- Carries three circuit boards and two cable clips inside the back of an indoor show robot.
- Mounts on the flat rear face of an upright 40 mm slot profile that takes M6 slot nuts. Datum: the middle of that face, x across, y up.
- Room: 200 wide, 300 high, centred on the datum.
- Boards, from the bottom up, each with six M3 holes in two rows of three:
  - power, 172 x 80, holes over 162 x 70
  - servo supply, 130 x 52, holes over 120 x 42
  - control, 130 x 80, holes over 120 x 70
- Two 8 mm leads run upward at x = ±83. Each is held at y = 45 by a clip whose M3 screw sits 10 mm further in.
- Plugs are pushed in by hand, with about 50 N, up to 68 mm from the middle.
- 10 a year.

Everything here mounts flat on one face, so a flat laser-cut sheet is enough and needs no folds. The widest board sets the width: 172 plus 4 mm each side gives 180. The three boards stack to 242 mm with their gaps. At 280 high, the tray keeps an M6 hole free above and below them, 264 apart on the profile's slot.

The sheet is 5052-H32, 2.28 thick. A 50 N push on a plug 48 mm beyond the profile's edge bends an 80 mm strip with 50 x 48 / (80 x 2.28² / 6) = 35 MPa, which is low for this alloy.

All 18 board points and both clip points are 4.2 mm holes. That size takes pressed M3 standoffs as well as M3 clinch nuts, so one drill makes them all, and nobody has to hold a nut behind the tray. The corners are rounded to 8 mm.

The model, in build123d:

```python
"""Rear tray."""

from build123d import *

BOTH = (1, -1)
CLEAR = {2: 2.4, 3: 3.4, 4: 4.5, 5: 5.5, 6: 6.6, 8: 9, 10: 11}
CLINCH = {3: (4.2, 6.3, 1.5), 4: (5.4, 7.9, 2)}  # self-clinching nuts: hole, body across, body high
TRAY = (180, 280)
TRAY_SHEET = 2.28
TRAY_SCREWS = 264
CLIP_AT = (73, 45)
POWER_BOARD, RAIL_BOARD, CONTROL_BOARD = ((172, 80), (162, 70), (0, -82)), ((130, 52), (120, 42), (0, -8)), ((130, 80), (120, 70), (0, 80))
STANDOFF_D = 4.2
X, Y, Z = Vector(1, 0, 0), Vector(0, 1, 0), Vector(0, 0, 1)
ABOVE = (Align.CENTER, Align.CENTER, Align.MIN)
CUT = Mode.SUBTRACT


def at(point, way=Z, across=None):
    """A place whose z points along way."""
    way = Vector(way)
    return Plane(point, x_dir=across or (X if abs(way.normalized().X) < 0.9 else Y), z_dir=way).location


def six_of(size, centre=(0, 0), z=0):
    return [(centre[0] + a * size[0] / 2, centre[1] + b * size[1] / 2, z) for a in (-1, 0, 1) for b in BOTH]


def boss(points, way, d, length, mode=Mode.ADD):
    with Locations(*(at(p, way) for p in points)):
        Cylinder(d / 2, length, align=ABOVE, mode=mode)


def bore(points, way, d, depth):
    boss(points, way, d, depth, CUT)


def rounded(width, height, radius, centre=(0, 0)):
    with BuildSketch() as sketch, Locations(centre):
        RectangleRounded(width, height, radius)
    return sketch.sketch


def unit_screws(unit, z=0):
    (width, height, _), spacing, places = unit
    return [(u, v + s * spacing / 2, z) if width <= height else (u + s * spacing / 2, v, z) for u, v in places for s in BOTH]


def clip_screws(z=0): return [(s * CLIP_AT[0], CLIP_AT[1], z) for s in BOTH]


units = []
boards = [POWER_BOARD, RAIL_BOARD, CONTROL_BOARD]
clips = clip_screws()

with BuildPart() as part:
    extrude(rounded(*TRAY, 8), TRAY_SHEET)
    bore([(0, s * TRAY_SCREWS / 2, 0) for s in BOTH], Z, CLEAR[6], TRAY_SHEET)
    bore([*clips, *(p for unit in units for p in unit_screws(unit))], Z, CLINCH[3][0], TRAY_SHEET)
    for _, holes, centre in boards:
        bore(six_of(holes, centre), Z, STANDOFF_D, TRAY_SHEET)

result = part.part
```
